- Joins a door handle's lever to a square shaft, and finds that shaft as the door shuts.
- Datum: rear face of the door plate, positive toward the operator.
- Lever: 12.5 mm square recess from +13, narrowing 1° per side, with a screw boss at +28.5 for a 3.5 mm screw. It must fit one way only.
- Door plate: thrust face at +13.2; curved stops at 17 to 20 mm radius, which must end the turn at −15° and +93°.
- Shaft: 8 mm square, 2.5 mm tapered tip at +20.5 ±3, up to 3 mm low. A 3 mm cross pin, 12 mm behind the tip, reaches 16 mm to one side.
- Interlock plate: 22 mm opening round the socket.
- Load: 8 N m.
- 20,000 a year.

Funnel, slot, square and stops all have to be in one piece that carries 8 N m, and zinc die casting forms them without machining.

The 21 mm nose passes the interlock plate and starts 12 mm behind the datum. Its 19 mm funnel catches the tip, and an 11.8 mm round guide centres the shaft. A slot that narrows from 10.5 to 5 mm then turns the cross pin into line before the square takes hold. The square is drafted 1° for the core and reaches 8.1 mm at +17.5, where the shaft's full section ends with the door at its nearest.

A 3 mm flange runs under the thrust face with 0.2 mm play. Its two lugs, 5 mm wide, meet the stops at 18.5 mm radius. Each takes 216 N, which gives about 95 MPa at the root.

The 12.4 mm spigot has three rounded corners and one nearly full one, so it enters the lever one way only.

The part in build123d (millimetres):

```python
"""Coupling socket."""

from math import radians, tan
from build123d import *

SHAFT = 8
SQUARE = 8.1
TIP_L = 6
CROSS_D = 3
CROSS_L = 20
CROSS_FROM_TIP = 12
CROSS_REACH = CROSS_L - SHAFT / 2
DRAFT = 1
THRUST_Z = 13.2
STOP_LUG = (41, 5)
STOP_ANGLE = 135
NOSE_D, NOSE_END, FLANGE, FLANGE_T = 21, -12, 26, 3
FUNNEL_D, FUNNEL_L, GUIDE_D, GUIDE_L, PIN_SLOT, FLARE = 19, 6, 11.8, 7, 5, 10.5
SPIGOT, SPIGOT_TOP, SOCKET_FLOOR, END_PLAY = 12.4, 28.5, 26.5, 0.2
FLANGE_Z = THRUST_Z - END_PLAY
UP = (Align.CENTER, Align.CENTER, Align.MIN)
DOWN = (Align.CENTER, Align.CENTER, Align.MAX)


def level(z):
    return Plane.XY.offset(z)


def lean(depth, angle):
    return depth * tan(radians(angle))


def drafted(sketch, length, angle):
    """A sketch drawn along z, narrowing by the draft angle."""
    solids = []
    for face in sketch.faces():
        prism = Solid.extrude(face, (0, 0, length))
        sides = prism.faces() - prism.faces().filter_by(Plane.XY)
        solids.append(prism.draft(sides, Plane(face.center(), z_dir=(0, 0, length)), angle))
    return Part(solids)


def turned(*outline):
    """A round piece from the (radius, z) corners of its outline."""
    with BuildPart() as piece:
        with BuildSketch(Plane.XZ):
            Polygon(*outline, align=None)
        revolve(axis=Axis.Z)
    return piece.part


def spigot(play, top):
    """The square drive from lever to socket; one full corner lets it in one way only."""
    with BuildSketch(level(FLANGE_Z)) as square:
        Rectangle(SPIGOT + play, SPIGOT + play)
        corners = square.vertices().sort_by(Axis((0, 0, 0), (1, 1, 0)))
        fillet(corners[:3], 2.6)
        fillet(square.vertices().sort_by(Axis((0, 0, 0), (1, 1, 0)))[-1], 0.8)
    return drafted(square.sketch, top - FLANGE_Z, 1)


def socket_bore():
    """A funnel and a round guide centre the shaft; a flared slot turns its cross pin into line; then the square takes it."""
    grip_z = FLANGE_Z - CROSS_D / 2 + CROSS_FROM_TIP - TIP_L
    mouth, guide_end = SQUARE + 2 * lean(grip_z - NOSE_END, DRAFT), NOSE_END + FUNNEL_L + GUIDE_L
    side = [(FLARE / 2, NOSE_END), (PIN_SLOT / 2, NOSE_END + FUNNEL_L), (PIN_SLOT / 2 - lean(FLANGE_Z - NOSE_END, DRAFT), FLANGE_Z)]
    with BuildPart() as bore:
        with BuildSketch(mode=Mode.PRIVATE) as square:
            RectangleRounded(mouth, mouth, 0.9)
        add(drafted(level(NOSE_END) * square.sketch, SOCKET_FLOOR - NOSE_END, DRAFT))
        with BuildSketch(Plane.XZ):
            Polygon(*side, *[(-x, z) for x, z in reversed(side)], align=None)
        extrude(amount=-CROSS_REACH)
        add(turned((0, NOSE_END), (FUNNEL_D / 2, NOSE_END), (GUIDE_D / 2, NOSE_END + FUNNEL_L),
                   (GUIDE_D / 2 - lean(GUIDE_L, 2), guide_end), (0, guide_end + GUIDE_L)))
    return bore.part


back = FLANGE_Z - FLANGE_T
with BuildPart() as socket:
    with Locations((0, 0, back)):
        Cone(NOSE_D / 2 - lean(back - NOSE_END, 1), NOSE_D / 2, back - NOSE_END, align=DOWN)
    with BuildSketch(mode=Mode.PRIVATE) as flange:
        Circle(FLANGE / 2)
        RectangleRounded(*STOP_LUG, 0.6, rotation=STOP_ANGLE)
    add(drafted(level(FLANGE_Z) * flange.sketch, -FLANGE_T, 2))
    fillet(socket.faces().filter_by(Plane.XY).sort_by(Axis.Z)[1].inner_wires()[0].edges(), 0.8)
    add(spigot(0, SPIGOT_TOP))
    fillet(socket.faces().filter_by(Plane.XY).sort_by(Axis.Z)[2].inner_wires()[0].edges(), 0.35)
    add(socket_bore(), mode=Mode.SUBTRACT)
    with Locations((0, 0, SOCKET_FLOOR)):
        Cone(2.05, 1.9, SPIGOT_TOP - SOCKET_FLOOR, align=UP, mode=Mode.SUBTRACT)

result = socket.part
```
